Background: chains keep a walking robot's body midway between its thighs. This small sprocket sits on the cross shaft beside a hip post.

What it must do:
- Run with 04C-1 roller chain (6.35 mm pitch, 3.3 mm rollers, 3.1 mm between inner plates), with 18 teeth for the set ratio.
- Fit a 12 mm shaft and its 3 mm cross pin, 8 mm from the chain's middle plane and in line with a tooth gap.
- Clear the post, whose face lies 14.5 mm from that plane.
- On one of the two, an open length of chain ends. Its last pin, 2.31 mm thick, must be held by the sprocket. Both should be alike.
- Carry 16 N m, in either direction.
- Two a year, for dry rooms.

Two pieces don't justify a hob, so I mill the teeth to the ISO 606 form from 7075, which is light and hard enough for a chain that only rocks to and fro. The teeth are 2.8 mm thick, 0.3 mm less than the gap between the chain's plates.

The hub is 20 mm across and ends 14 mm from the chain's plane, half a millimetre short of the post. The pin's 3 mm hole crosses it 8 mm down. At 16 N m the pin sees 16 / 0.012 = 1.3 kN at each side of the shaft, which a heavy spring pin bears.

For the open chain I drill a 2.4 mm hole in the web, one pitch on from a tooth gap and 4.2 mm inside the pitch circle. The last link turns inward there and is pinned. The hole clears the hub by 2.9 mm. The other sprocket simply leaves it empty.

The part in FreeCAD (millimetres):

```python
"""Aux sprocket."""

import math
import FreeCAD as App
import Part
from FreeCAD import Vector

TUBE = 25
LEAD = 0.5
PIN_D = 3  # spring pins, ISO 8752
AUX_D = 12
CHAIN_PITCH = 6.35
ROLLER_D = 3.3
AUX_TEETH = 18
TOOTH_T = 2.8
TOOTH_TIP = 1.8
CHAIN_Y = 27  # from a leg's middle
ANCHOR_IN, ANCHOR_D = 4.2, 2.4  # an open chain's last pin goes through the sprocket's web
PINION_HUB, PINION_PIN = 20, 8
CRANK_BOSS = 0.5


def sin(degrees):
    return math.sin(math.radians(degrees))


def cos(degrees):
    return math.cos(math.radians(degrees))


def polar(radius, degrees):
    return Vector(radius * cos(degrees), radius * sin(degrees), 0)


def pitch_radius(teeth):
    return CHAIN_PITCH / 2 / sin(180 / teeth)


def anchor(teeth):
    """Where an open chain's last pin passes the web: one pitch on from the gap at +x, and further in."""
    outer, inner = pitch_radius(teeth), pitch_radius(teeth) - ANCHOR_IN
    return polar(inner, math.degrees(math.acos((outer**2 + inner**2 - CHAIN_PITCH**2) / (2 * outer * inner))))


def toothed_disc(teeth):
    """ISO 606 teeth about z = 0, with a gap at +x."""
    radius, seat, flank = pitch_radius(teeth), 0.505 * ROLLER_D + 0.05, 0.12 * ROLLER_D * (teeth + 2)
    half, tip = 70 - 45 / teeth, radius + TOOTH_TIP
    seat_end = Vector(radius, 0, 0) + polar(seat, 180 - half)
    centre = Vector(radius, 0, 0) + polar(seat + flank, 180 - half)
    turn = math.atan2(centre.y, centre.x) - math.acos((centre.Length**2 + tip**2 - flank**2) / (2 * centre.Length * tip))
    corner = polar(tip, math.degrees(turn))
    to_flank = (seat_end + corner) * 0.5 - centre
    flank_mid = centre + to_flank * (flank / to_flank.Length)

    edges = []
    for k in range(teeth):
        def at(p, mirrored=1, step=0):
            rotation = App.Rotation(Vector(0, 0, 1), 360 * (k + step) / teeth)
            return rotation.multVec(Vector(p.x, mirrored * p.y, -TOOTH_T / 2))

        edges += [
            Part.Arc(at(corner, -1), at(flank_mid, -1), at(seat_end, -1)).toShape(),
            Part.Arc(at(seat_end, -1), at(Vector(radius - seat, 0, 0)), at(seat_end)).toShape(),
            Part.Arc(at(seat_end), at(flank_mid), at(corner)).toShape(),
            Part.Arc(at(corner), at(polar(tip, 180 / teeth)), at(corner, -1, 1)).toShape(),
        ]
    disc = Part.Face(Part.Wire(edges)).extrude(Vector(0, 0, TOOTH_T))
    return disc.cut(Part.makeCylinder(ANCHOR_D / 2, 2 * TOOTH_T, anchor(teeth) - Vector(0, 0, TOOTH_T)))


def make_aux_sprocket(bore):
    hub = CHAIN_Y - TUBE / 2 - CRANK_BOSS
    sprocket = toothed_disc(AUX_TEETH).fuse(Part.makeCylinder(PINION_HUB / 2, hub, Vector(0, 0, -hub))).removeSplitter()
    sprocket = sprocket.cut(Part.makeCylinder(bore / 2, CHAIN_Y, Vector(0, 0, TOOTH_T / 2 - CHAIN_Y)))
    sprocket = sprocket.cut(Part.makeCone(bore / 2, bore / 2 + LEAD, LEAD, Vector(0, 0, TOOTH_T / 2 - LEAD)))
    sprocket = sprocket.cut(Part.makeCylinder(PIN_D / 2, TUBE, Vector(-TUBE / 2, 0, -PINION_PIN), Vector(1, 0, 0)))
    return sprocket.removeSplitter()


result = make_aux_sprocket(AUX_D)
Part.show(result)
```
